A 7 m robot track stands on levelling studs. This bracket joins the side of its hollow steel beam to one stud.

- It is fixed for good to the beam's upright outer face. Heights below are from the beam's underside.
- The M20 stud stands 55 mm out from that face and ends at 56 mm. One nut under the bracket and one on top clamp it; both are 30 across flats and 18 high. The lower nut bears at 14 mm.
- At least 10 mm of upward levelling must remain.
- Worst load is 16 kN down through the stud, with the arm stretched over one corner of its carriage.
- Floor anchors stand 95 mm to either side of the stud and need a socket spanner. The floor pad ends 100 mm from the beam.
- A sheet guard begins at 116 mm.
- 3,120 a year, in an ordinary hall.

The load hangs 55 mm out from the weld, so bending at the root decides the shape. A flat plate 120 × 10 would see 16 kN × 55 mm / 2,000 mm³ = 440 MPa, and S235 yields at 235. Folding both sides up to 95 mm makes a channel and brings the root to about 21 MPa. One laser-cut blank with two bends replaces a plate with two welded gussets.

The floor between the walls is now the weakest place. Taken as 16 kN on a 100 mm span with fixed ends, across the 73 mm left beside the hole, it sees 164 MPa. Hence 10 mm plate.

The walls slope down to 48 mm at the outer end, where there is little bending, and this opens the upper nut to a spanner. The 22 mm hole clears the M20 stud. Floor and nut take 28 of the 42 mm of stud above the seat, which leaves 14 for levelling. At 120 wide the bracket stays clear of the anchors.

CAD program (build123d, mm):

```python
"""Foot. z = 0 is its underside, 14 above the beam's; y runs away from the beam, whose face lies at y = -47.5."""

from collections import namedtuple
from math import acos, sin, tan
from build123d import *

CLEARANCE = {3: 3.4, 4: 4.5, 5: 5.5, 6: 6.6, 8: 9, 10: 11, 12: 13.5, 16: 17.5, 20: 22}
BEAM_W = 200
RAIL_X = 480
BEAM_OUT = RAIL_X + BEAM_W / 2
FOOT_W = 120
FOOT_REACH = 95
FOOT_T = 10
FOOT_RISE = 95
STUD_X = 635
Z = Vector(0, 0, 1)
CUT = Mode.SUBTRACT


def outline(points, radius=0):
    """A face from corners (x, y) or (x, y, corner radius)."""
    spots, stops = [Vector(*p[:2]) for p in points], []
    for k, p in enumerate(spots):
        r = points[k][2] if len(points[k]) > 2 else radius
        u, v = (spots[k - 1] - p).normalized(), (spots[(k + 1) % len(spots)] - p).normalized()
        half = acos(max(-1, u.dot(v))) / 2
        stops.append([p + u * (r / tan(half)), p + (u + v).normalized() * (r / sin(half) - r), p + v * (r / tan(half))] if r else [p])
    edges = []
    for here, ahead in zip(stops, stops[1:] + stops[:1]):
        edges += [Edge.make_three_point_arc(*here)] if len(here) > 1 else []
        edges.append(Edge.make_line(here[-1], ahead[0]))
    return upward(edges)


def upward(edges):
    """The face inside the edges, looking along +z."""
    face = Face(Wire(edges))
    return face if face.normal_at().Z > 0 else Face(Wire([e.reversed() for e in edges[::-1]]))


def disc(r, x=0, y=0):
    return Face(Wire.make_circle(r, Plane((x, y, 0))))


def slab(face, low, high, at=Plane.XY, taper=0, mode=Mode.ADD):
    """Extrudes a face from one height over the plane to another, narrowing by taper."""
    sketch = face.moved(at.offset(low).location)
    extrude(sketch if high > low else -sketch, abs(high - low), taper=taper, mode=mode)


Fold = namedtuple("Fold", "line t r length")


def folded(fold):
    line, sides = [Vector(*p) for p in fold.line], ([], [])
    ways = [(b - a).normalized() for a, b in zip(line, line[1:])]
    for p, u, v in zip(line, ways[:1] + ways, ways + ways[-1:]):
        normal, turn = Z.cross(u + v) / (1 + u.dot(v)), u.cross(v).Z
        for side, sign in zip(sides, (1, -1)):
            q = p + normal * (sign * fold.t / 2)
            side.append((q.X, q.Y, 0 if abs(turn) < 1e-6 else fold.r + fold.t * (turn * sign < 0)))
    slab(outline(sides[0] + sides[1][::-1]), -fold.length / 2, fold.length / 2, Plane.XZ)


def channel(width, height, t, r, length):
    """A U of that outside width, standing on z = 0."""
    x = width / 2 - t / 2
    return Fold([(-x, height), (-x, t / 2), (x, t / 2), (x, height)], t, r, length)


FOOT_FOLD = channel(FOOT_W, FOOT_RISE, FOOT_T, 12, FOOT_REACH)
FOOT_STUD_Y = STUD_X - BEAM_OUT - FOOT_REACH / 2

out = FOOT_REACH / 2
with BuildPart() as p:
    folded(FOOT_FOLD)
    slab(outline([(out, 48), (out, FOOT_RISE), (20 - out, FOOT_RISE)]), -FOOT_W, FOOT_W, Plane.YZ, mode=CUT)
    slab(disc(CLEARANCE[20] / 2, 0, FOOT_STUD_Y), 0, FOOT_T, mode=CUT)

result = p.part
```
